Design the tube carrier of a benchtop vacuum concentrator: at 1,400 rpm it must give at least 36 open 1.5 ml tubes (body 10.8 mm, rim 13 mm, 40 mm long) 150 g or more at every tip, and users load them by hand in opposite pairs. It sits on an aluminium hub; from the centre of the hub's flange face, z up, a 33.08 mm cylinder rises through the carrier, and the flange, 54 mm across and 3 mm thick, has three holes on a 45 mm circle for 2.9 × 9.5 mm tapping screws from below. The bowl around it is 248 mm across at its floor, which lies at z −26. A full tube weighs 0.03 N, the air holds water and ethanol vapour, the bowl's wall reaches 75 °C, and the carrier is taken out for washing; 1,500 are made a year.

At 1,400 rpm, 150 g needs a tip radius of 69 mm. The tubes lean outward at 45° from mouths at 61 and 85 mm radius, which puts their tips at 89 and 113 mm and gives 196 and 248 g. One row of 40 at 85 mm would have a pitch of 13.4 mm, less than a 14 mm seat. Rows of 16 and 24 leave about 8 mm or more between neighbouring seats in a row, and every place has an opposite one for balance.

Polypropylene stands the solvents and is strong enough: the outermost tube pulls with 0.03 × 248 = 7.4 N. The disc is turned, 226 mm across and 12 mm thick, then drilled on an angle. A mould would need slides in 32 directions.

Each 11 mm hole has a conical seat square to it, which carries part of the rim and leaves the rest free for fingers. The 33 mm bore is a press fit on the hub. The screw holes are 8 mm deep, so the top stays closed.

The model, in FreeCAD:

```python
"""Rotor. Its origin is the middle of the hub's underside, z up: the hub's flange face lies at z = 13."""

from math import cos, radians, sin, tan
import FreeCAD as App
import Part
from FreeCAD import Vector

ROTOR_D, ROTOR_T, ROTOR_FLAT, ROTOR_TOP, ROTOR_RIM, ROTOR_BREAK = 226, 12, 90, 25, 30, 1
ROTOR_UNDER, ROTOR_BORE = ROTOR_TOP - ROTOR_T, 33
HUB_PCD = 45
HUB_PILOT = (2.3, 8)
TUBE_HOLE, TUBE_TILT, ROWS = 11, 45, [(85, 24, 7.5), (61, 16, 0)]  # tube 1.5 hole; a row's radius, places and first angle
TUBE_SEAT, SEAT_SUNK, SEAT_CONE = 14, 0.2, 118  # a seat square to the hole carries half the tube's rim; the other half stands free for the fingers


def rod(d, z0, z1, x=0, y=0):
    return Part.makeCylinder(d / 2, abs(z1 - z0), Vector(x, y, min(z0, z1)))


def turned(outline):
    """A body of revolution from its corners: (r, z)."""
    points = [Vector(r, 0, z) for r, z in outline]
    section = Part.Face(Part.makePolygon(points + points[:1]))
    part = section.revolve(Vector(0, 0, 0), Vector(0, 0, 1), 360)
    return Part.makeSolid(part.Shells[0])


def circle(d, count, start=0):
    return [(d / 2 * cos(radians(a := start + k * 360 / count)), d / 2 * sin(radians(a))) for k in range(count)]


HUB_SCREWS = circle(HUB_PCD, 3, 90)


def tube_places():
    """The mouth of each tube hole, and the way into it: down and outward."""
    out, down = sin(radians(TUBE_TILT)), cos(radians(TUBE_TILT))
    return [(Vector(x, y, ROTOR_TOP + (2 * r - ROTOR_FLAT) / (ROTOR_D - 2 * ROTOR_BREAK - ROTOR_FLAT) * (ROTOR_RIM - ROTOR_TOP)), Vector(out * x / r, out * y / r, -down))
            for r, count, start in ROWS for x, y in circle(2 * r, count, start)]


def rotor_faces():
    """The rotor's top and its underside, each from the bore outward."""
    r, b = ROTOR_D / 2, ROTOR_BREAK
    return ([(ROTOR_BORE / 2, ROTOR_TOP), (ROTOR_FLAT / 2, ROTOR_TOP), (r - b, ROTOR_RIM), (r, ROTOR_RIM - b)],
            [(ROTOR_BORE / 2, ROTOR_UNDER), (ROTOR_FLAT / 2, ROTOR_UNDER), (r - b, ROTOR_RIM - ROTOR_T), (r, ROTOR_RIM - ROTOR_T + b)])


top, under = rotor_faces()
r, seat = TUBE_HOLE / 2, TUBE_SEAT / 2
bore = turned([(0, -TUBE_SEAT), (seat, -TUBE_SEAT), (seat, SEAT_SUNK), (r, SEAT_SUNK + (seat - r) / tan(radians(SEAT_CONE / 2))), (r, 2.5 * ROTOR_T), (0, 2.5 * ROTOR_T)])
rotor = turned(under + top[::-1])
rotor = rotor.cut([bore.transformed(App.Placement(mouth, App.Rotation(Vector(0, 0, 1), way)).toMatrix())
                   for mouth, way in tube_places()])
rotor = rotor.cut([rod(HUB_PILOT[0], ROTOR_UNDER, ROTOR_UNDER + HUB_PILOT[1], x, y) for x, y in HUB_SCREWS])

result = rotor
Part.show(result)
```
